We need the axial fan that cools a whole compressor, about 900 m³/h. It runs all day at 2,900 rpm on the motor's shaft, anticlockwise when you look at its bolt, and blows toward you.

Count from the rear face of the wall in front of it, along the shaft. That wall has a 250 mm hole on the fan's axis. A steel hexagon, 36 mm across flats, comes through and ends at 53.5 mm, bevelled at 30° to a face 34.6 mm in diameter. From there a round nose, 16 mm in diameter, goes on to 56.5 mm. An M10 bolt with a 30 mm washer tightens against the nose, and must not crush the fan. The hexagon drives the fan.

The nearest obstacle is 157 mm from the axis. The air is warm and carries a little oil and dust. 1,500 a year.

At this volume a mould pays, and it gives curved blades for nothing extra. PA6-GF30 stands warm, oily air.

Seven blades run from an 84 mm hub to a ring of 264 mm. The ring overlaps the wall's hole by 7 mm all round and runs 3.5 mm behind it. At 40 m/s its own hoop stress is 1,360 kg/m³ × 40² = 2.2 MPa.

Each blade covers 40° of its 51° share. No blade hides another along the axis, so the mould opens straight, without slides. The blades rise at 11° at the inlet and 24° at the outlet, measured at the tip.

The hub has a hexagon seat 10 mm deep, ribbed to its wall, which takes the drive. Its web is 3 mm thick and has a 17 mm bore. The bolt clamps steel on steel only while the web is no thicker than the nose, which is 3 mm long too: any excess would put the bolt's load on plastic, which creeps. So under the washer the web is sunk to 2.6 ± 0.1 mm. That alone would leave the fan up to 0.5 mm loose between hexagon and washer, to rattle and wear its seat. So six pips stand there, 1 mm across and 0.6 mm high, which the bolt squeezes down by 0.1 to 0.3 mm until the washer meets the nose. At half their height they have twice their area, and even at 400 MPa they take only 6 × 1.6 mm² × 400 MPa = 3.8 kN of its load. They stand close to the bore, so that they hardly bend the washer. The gate sits in the eye and is drilled out; then the fan is balanced.

The model, in build123d:

```python
"""Fan. An axial impeller whose cambered blades end in a ring.

z = 0 is the ring's front edge, 3.5 mm behind the wall's rear face; z points toward the bolt.
"""

import math
from build123d import *

HERE, CUT = Location(), Mode.SUBTRACT


def lift(height):
    return Pos(0, 0, height)


CAST_R = 2
LENGTH = 630
FAN_D = 264
FAN_RING = 43
FAN_HUB_D = 84
FAN_H = 53
FAN_BLADES = 7
FAN_WALL = 3
FAN_BORE = 17
SPACER_AF = 36
BLADE_FOOT, BLADE_ARC, BLADE_CAMBER, BLADE_LEAN, FAN_DRAFT = 12, 40, 0.4, 4, 0.7  # inlet and outlet angles of 11 and 24 degrees at the tip
BLADE_ENDS = ((FAN_HUB_D / 2, -2, 33, 3.6, 2), (FAN_D / 2 - 3.4, 4, 28, 1.9, 1))  # root and tip: radius, reach into the wall, rise, thickness along the axis, fillet
BLADE_PROFILE, FAN_SEAT, FAN_RIB = (0.6, 1, 1, 0.85, 0.6), 10, 1.8  # shares of that thickness from the leading edge on
SINK_R, SINK = 16, 0.4  # under the washer the web is 2.6 +-0.1 thick, which keeps the bolt's load on the steel nose
PIPS, PIP_R, PIP_D, PIP_H = 6, 10, 1, 0.6  # they stand 0.2 over the nose until the washer squeezes them level with it


def outline(plane, *corners):
    """A polygon; a third number on a corner is its radius."""
    with BuildSketch(plane) as sketch:
        Polygon(*(corner[:2] for corner in corners), align=None)
        for corner in corners:
            if len(corner) > 2:
                fillet(sketch.vertices().sort_by_distance((*corner[:2], 0))[0], corner[2])
    return sketch.sketch


def turned(*corners, place=HERE, mode=Mode.ADD):
    """A section of (radius, z) revolved about the z axis of place."""
    axis = Plane(place)
    revolve(outline(Plane(place * Plane.XZ.location), *corners), Axis(axis.origin, axis.z_dir), mode=mode)


def blend(radius=CAST_R, xs=(-LENGTH, LENGTH)):
    """Fillets the seam between the last feature and the rest, between two x."""
    fillet(edges(Select.NEW).filter_by_position(Axis.X, *xs), radius)


def fan_stations():
    """Radial planes across one blade, and across the gap behind it, each with the height of the parting as a share of the rise."""
    def plane(turn):
        return Plane(Rot(0, 0, -turn) * lift(FAN_H / 2) * Rot(-BLADE_LEAN, 0, 0) * lift(-FAN_H / 2) * Plane.XZ.location)

    shares = [k / (len(BLADE_PROFILE) - 1) for k in range(len(BLADE_PROFILE))]
    return ([(plane(BLADE_ARC * u), u - BLADE_CAMBER * u * (1 - u)) for u in shares],
            [(plane(BLADE_ARC + (360 / FAN_BLADES - BLADE_ARC) * u), 1 - u) for u in shares])


def fan_wall(end, height, profile=0):
    """The corners of hub or ring, drafted both ways from the parting; with a profile they start and end on the blade."""
    r, reach, rise, thickness, radius = end
    ridge, half, low, high, side = BLADE_FOOT + rise * height, profile * thickness / 2, -FAN_WALL, FAN_H + FAN_WALL, 1 if reach > 0 else -1

    def face(z):
        return r + side * abs(z - ridge) * math.tan(math.radians(FAN_DRAFT)), z

    back = [face(high), (r + reach, high), (r + reach, low), face(low)]
    return ([(*face(ridge + half), radius), *back, (*face(ridge - half), radius)] if profile else [face(ridge), *back])[::-side]


def fan_cup():
    """The inside of the hub: a seat for the steel hexagon, ribbed to the wall."""
    wall, web = FAN_HUB_D / 2 - FAN_WALL, FAN_H - FAN_WALL
    with BuildPart() as part:
        turned((0, web), (wall - 0.4, web, 1.5), (wall, 0), (wall + 1.5, 0), (wall + 1.5, FAN_H + 1), (0, FAN_H + 1))
        with BuildSketch(Plane.XY.offset(web + 1)) as seat:
            RegularPolygon(SPACER_AF / 2 + 2.2, 6, major_radius=False)
            fillet(seat.vertices(), 3)
        extrude(amount=-FAN_SEAT - 1, taper=0.5)
        blend(0.8)
        with BuildSketch(Plane.XY.offset(web + 1)), PolarLocations(SPACER_AF / 2 + 1, 6, 30):
            Rectangle(wall - SPACER_AF / 2, FAN_RIB, align=(Align.MIN, Align.CENTER))
        extrude(amount=1 - FAN_SEAT, taper=1)
        blend(0.7)
        with BuildPart(mode=CUT) as socket:
            with BuildSketch(Plane.XY.offset(web)) as floor:
                RegularPolygon(SPACER_AF / 2 + 0.1, 6, major_radius=False)
                fillet(floor.vertices(), 0.75)
            extrude(amount=-FAN_SEAT, taper=-0.5)
            fillet(socket.edges().group_by(Axis.Z)[-1], 0.7)
    return part.part


tip, hub, skirt, (blade, gap) = FAN_D / 2, FAN_HUB_D / 2, BLADE_FOOT - 4, fan_stations()
with BuildPart() as sector:
    loft([outline(plane, *(corner for end in BLADE_ENDS for corner in fan_wall(end, height, profile))) for (plane, height), profile in zip(blade, BLADE_PROFILE)])
    for end in BLADE_ENDS:
        loft([outline(plane, *fan_wall(end, height)) for plane, height in gap])
with BuildPart() as part:
    with PolarLocations(0, FAN_BLADES):
        add(sector.part)
    add(fan_cup())
    turned((FAN_BORE / 2, skirt), (hub + 3, skirt), (hub + 3, 0), (tip, 0), (tip - 0.5, FAN_RING + 1, 2), (tip - 8, FAN_RING + 1), (tip - 8, FAN_H - 3),
           (hub + 2, FAN_H - 3), (hub - 1.5, FAN_H, 2), (SINK_R + SINK, FAN_H), (SINK_R, FAN_H - SINK), (FAN_BORE / 2, FAN_H - SINK), mode=Mode.INTERSECT)
    with Locations(lift(FAN_H - SINK)), PolarLocations(PIP_R, PIPS):  # rooted in the web
        Cylinder(PIP_D / 2, 2 * PIP_H)

result = part.part
```
